Each of two gas springs that hold up a machine's cover pulls or pushes on a short post inside the cover's side wall, which is 1.5 mm thick; 60 posts are needed a year. Measured square to the wall's inner face, the middle of the spring's eye lies 31.5 mm out; the eye is 5.8 mm wide and runs on a shoulder screw, 6 mm in diameter with an M5 thread 9.5 mm long, and a sleeve 10 mm long and 10 mm across fills the space between eye and post. A hand pushing the open cover back with 50 N at its handle, 0.60 m from the hinge, loads each spring, whose lever is 0.23 m, with 50 x 0.60 / (2 x 0.23) = 65 N across the post; the wall is flat for 17 mm round the post's axis, and developer mist reaches it.

The post must bring a sideways load into thin sheet without denting it. I turn it from 304 bar, the usual stainless for mist, and weld it to the wall, so no screw head shows outside. It is polished with the cover.

Taking the sleeve, half the eye and 0.1 mm of play from 31.5 mm leaves a post 18.5 mm long. Its 10 mm diameter matches the sleeve. At the neck the load gives 65 x 29.5 = 1,900 N mm, or about 20 MPa, which is low for this steel.

The wall is the weaker side. The foot is 19 mm across, so the same moment presses on the sheet with roughly half the force that a bare 10 mm end would. It is 2 mm thick, close to the wall's 1.5 mm, which helps the two to melt together evenly. A 2 mm radius joins foot and post.

The M5 thread is 11 mm deep and blind. Its drilled hole stops nearly 4 mm short of the wall.

The model, in build123d:

```python
"""Strut post."""

from functools import cache
from build123d import *

G18 = 9.728  # pipe thread G1/8
PITCH = {3: 0.5, 4: 0.7, 5: 0.8, 6: 1, 8: 1, 12: 1, 20: 1, G18: 0.907}  # metric threads are fine from M8
SHEET = 1.5
LID_W = 528
STRUT_X = 231
STRUT_SPACER = 10
STRUT_RISE = STRUT_SPACER + 3
STRUT_POST = (10, LID_W / 2 - SHEET - STRUT_X - STRUT_RISE)
STRUT_POST_FOOT, STRUT_THREAD = (19, 2), (5, 11)
CUT = Mode.SUBTRACT


def rod(d, z0, z1, mode=Mode.ADD):
    with Locations((0, 0, (z0 + z1) / 2)):
        Cylinder(d / 2, abs(z1 - z0), mode=mode)


def holes(places, d, z0, z1):
    with Locations(*places):
        rod(d, z0, z1, CUT)


def drilled(places, d, depth):
    """Blind holes that end in the drill's point, entering against each place's z axis."""
    with Locations(*places):
        turned((0, 0), (0, -depth - 0.3 * d), (d, -depth), (d, 0), mode=CUT)


def tapped(places, m, depth):
    """Blind threads, drilled three pitches deeper."""
    drilled(places, m - PITCH[m], depth + 3 * PITCH[m])
    holes(places, m, -depth, 0)


def turned(*profile, mode=Mode.ADD):
    """Revolves (diameter, z) or (diameter, z, corner radius) about z."""
    with BuildSketch(Plane.XZ, mode=Mode.PRIVATE) as section:
        Polygon(*[(p[0] / 2, p[1]) for p in profile], align=None)
        for d, z, radius in (p for p in profile if len(p) > 2):
            fillet(section.vertices().sort_by_distance((d / 2, z, 0))[0], radius)
    add(Solid.revolve(section.sketch.face(), 360, Axis.Z), mode=mode)


@cache
def make_strut_post():
    """Its foot spreads the gas spring's load over the lid's wall."""
    (d, length), (foot, t) = STRUT_POST, STRUT_POST_FOOT
    with BuildPart() as post:
        turned((0, 0), (foot, 0), (foot, t - 0.5), (foot - 1, t), (d, t, 2), (d, length), (0, length))
        tapped([(0, 0, length)], *STRUT_THREAD)
    return post.part


result = make_strut_post()
```
